Design the block that closes the drive end of a belt-driven linear axis and joins its base to the pulley housing, 500 a year. Heights are from the underside, y from the centre line. The body is 170 wide and 89 high; its sides lean in from height 46 to shoulders 136 apart at 82. The base's end has M5 threads at y ±60, height 11, M4 at ±78.5, 45, and 5 mm pins at ±51, 27. A groove with a 4 mm mouth runs along each side of the base at height 33, and its mouth carries on across this block's edge. The housing, outside, has M5 at ±26.5, heights 16 and 67, and pins at ±26.5, 41; the belt presses it on with up to 2500 N. A 35 mm belt passes between heights 26 and 64, and in an overrun a 35 mm wide clamp enters up to height 72. The lid rests at height 83, with M4 screws at y ±27, 10 mm inside the inner face. The carriage's deck passes below it at 72. Two buffers with M4 studs sit at ±48, 68.

Two neighbours, a lid and a passing belt meet in one piece, so I mill it from 6061-T6 plate and anodise it. The wall is 12 mm thick and follows the body's outline.

The window is 41 mm wide and runs from height 23 to 73.5. That leaves 3 mm beside the belt and 1.5 mm above the clamp in an overrun.

A shelf stands 16 mm out from the inner face to carry the lid. Its underside lies at 74, so the carriage's deck passes 2 mm below, and its 9 mm thickness takes the M4 threads.

The housing sits outside, so its screws enter from the inner face; the base's screws enter from outside. All heads are sunk 0.5 mm below the surface. Each pair of pins gets one 5 H7 hole and one slot, 5.04 mm wide, that points at the hole. The slot takes up the error in the pins' distance.

The part in build123d (millimetres):

```python
"""Drive end block. The idler's block with a window for the belt and the holes of the pulley housing."""

import math
from build123d import *

PITCH = {3: 0.5, 4: 0.7, 5: 0.8, 6: 1.0, 8: 1.25}
CORE = {3: 2.5, 4: 3.3, 5: 4.2, 6: 5.0, 8: 6.8}
CLEAR = {3: 3.4, 4: 4.5, 5: 5.5, 6: 6.6}
COUNTERBORE = {4: 8.0, 5: 9.5}
BREAK = 0.3
DOWEL_D = 5
DOWEL_DEPTH = 6.5
DOWEL_SLOT_W, DOWEL_FLOAT = DOWEL_D + 0.04, 1
WIDTH = 170
END_T = 12
SIDE_Y = WIDTH / 2
FOOT_Y, FOOT_Z = 84, 6
KNEE_Z = 46
SHOULDER_Y, SHOULDER_Z, SHOULDER_R = 68, 82, 3
CROWN_Y, CROWN_Z = 45, 89
GROOVE_Z, GROOVE_W = 33, 4
RAIL_Y = 51
LID_SCREW_X = 22
LID_SCREW_Y = 27
RIB_Z = 83
END_SCREWS = {5: [(-60, 11), (60, 11)], 4: [(-78.5, 45), (78.5, 45)]}
HEAD_SINK = 0.5
NOTCH_Y = 80.5
END_DOWELS = [(s * RAIL_Y, 27) for s in (-1, 1)]
SHELF_X, SHELF_Y, SHELF_Z, SHELF_R = 28, 35, 74, 2
BUFFERS = [(-48, 68), (48, 68)]
BUFFER_THREAD = 7.2
WINDOW_Z, WINDOW_R = (23, 73.5), 4.5  # passes the belt, and the clamp's nose in an overrun
SHAFT_Z = 45
POCKET_Y = 20.5
HOUSING_SCREWS = [(s * 26.5, z) for z in (-29, 22) for s in (-1, 1)]  # (y, z)
HOUSING_DOWELS = [(s * 26.5, -4) for s in (-1, 1)]  # (y, z)


def outline(corners):
    """A face through corners (u, v) or (u, v, radius)."""
    with BuildSketch() as sketch:
        with BuildLine():
            Polyline(*[c[:2] for c in corners], close=True)
        make_face()
        for u, v, radius in (c for c in corners if len(c) == 3):
            fillet(sketch.vertices().sort_by_distance((u, v, 0))[0], radius)
    return sketch.sketch


def both_sides(half):
    """Corners of a whole section from those of its +Y half."""
    return half + [(-c[0], *c[1:]) for c in reversed(half)]


def turned(corners):
    """A solid of revolution about Z from corners (radius, z)."""
    with BuildPart() as part:
        revolve(Plane.XZ * outline(corners), Axis.Z)
    return part.part


def tapped(d, depth, through=False):
    """A tapped hole down from z = 0, with its countersink and, if blind, three pitches of core hole."""
    end = [(0, -depth)] if through else [(CORE[d] / 2, -depth), (CORE[d] / 2, -depth - 3 * PITCH[d]), (0, -depth - 3 * PITCH[d])]
    return turned([(0, 0), (d / 2 + BREAK, 0), (d / 2, -BREAK), (d / 2, -depth), *end])


def reamed(d, depth, run_on=True):
    """An H7 hole down from z = 0, with its lead-in and the drill's run-on below it."""
    end = [(d / 2 - 0.1, -depth), (d / 2 - 0.1, -depth - 1), (0, -depth - 1)] if run_on else [(0, -depth)]
    return turned([(0, 0), (d / 2 + BREAK, 0), (d / 2, -BREAK), (d / 2, -depth), *end])


def dowel_slot(depth):
    """A dowel's seat down from z = 0, with its lead-in: close across, and free along X."""
    with BuildPart() as part:
        with BuildSketch():
            SlotCenterToCenter(DOWEL_FLOAT, DOWEL_SLOT_W)
        extrude(amount=-depth)
        with BuildSketch():
            SlotCenterToCenter(DOWEL_FLOAT, DOWEL_SLOT_W + 2 * BREAK)
        extrude(amount=-BREAK, taper=45)
    return part.part


def dowel_seats(pair, depth, slot_depth=None):
    """The hole and the slot for a pair of dowels (u, v), down from z = 0; the slot points at the hole."""
    (u0, v0), (u1, v1) = pair
    return [Location((u0, v0)) * reamed(DOWEL_D, depth), Location((u1, v1), math.degrees(math.atan2(v1 - v0, u1 - u0))) * dowel_slot(slot_depth or depth)]


def sunk(d, sink, depth):
    """A clearance hole down from z = 0, counterbored for a cap screw."""
    return turned([(0, 0), (COUNTERBORE[d] / 2, 0), (COUNTERBORE[d] / 2, -sink), (CLEAR[d] / 2, -sink), (CLEAR[d] / 2, -depth), (0, -depth)])


def facing(normal, points):
    """Places on a face whose outward normal is given."""
    return [Plane(origin=p, z_dir=normal).location for p in points]


END_OUTLINE = both_sides([(FOOT_Y, 0, 1), (SIDE_Y, FOOT_Z), (SIDE_Y, KNEE_Z), (SHOULDER_Y, SHOULDER_Z, SHOULDER_R), (CROWN_Y, CROWN_Z)])
SHELF_OUTLINE = both_sides([(SHELF_Y, SHELF_Z, SHELF_R), (SHELF_Y, RIB_Z, SHELF_R)])


def make_idler_end_block():
    """Its outer face lies at x = 0; the shelf on its inner face carries the lid."""
    with BuildPart() as part:
        with BuildSketch(Plane.YZ):
            add(outline(END_OUTLINE))
            with Locations((-SIDE_Y, GROOVE_Z), (SIDE_Y, GROOVE_Z)):
                SlotOverall(2 * (SIDE_Y - NOTCH_Y), GROOVE_W, mode=Mode.SUBTRACT)
        extrude(amount=END_T)
        extrude(Plane.YZ * outline(SHELF_OUTLINE), SHELF_X, dir=(1, 0, 0))
        for d, holes in END_SCREWS.items():
            with Locations(facing((-1, 0, 0), [(0, y, z) for y, z in holes])):
                add(sunk(d, d + HEAD_SINK, END_T), mode=Mode.SUBTRACT)
        with Locations(Plane.YZ.offset(END_T)):
            add(dowel_seats(END_DOWELS, DOWEL_DEPTH), mode=Mode.SUBTRACT)
        with Locations(facing((1, 0, 0), [(END_T, y, z) for y, z in BUFFERS])):
            add(tapped(4, BUFFER_THREAD), mode=Mode.SUBTRACT)
        with Locations([(LID_SCREW_X, s * LID_SCREW_Y, RIB_Z) for s in (-1, 1)]):
            add(tapped(4, RIB_Z - SHELF_Z, through=True), mode=Mode.SUBTRACT)
    return part.part


with BuildPart() as part:
    add(make_idler_end_block())
    with BuildSketch(Plane.YZ):
        with Locations((0, sum(WINDOW_Z) / 2)):
            RectangleRounded(2 * POCKET_Y, WINDOW_Z[1] - WINDOW_Z[0], WINDOW_R)
    extrude(amount=END_T, mode=Mode.SUBTRACT)
    with Locations(facing((1, 0, 0), [(END_T, y, SHAFT_Z + z) for y, z in HOUSING_SCREWS])):
        add(sunk(5, 5 + HEAD_SINK, END_T), mode=Mode.SUBTRACT)
    with Locations(Plane((0, 0, SHAFT_Z), x_dir=(0, -1, 0), z_dir=(-1, 0, 0))):
        add(dowel_seats(HOUSING_DOWELS, DOWEL_DEPTH), mode=Mode.SUBTRACT)

result = part.part
```
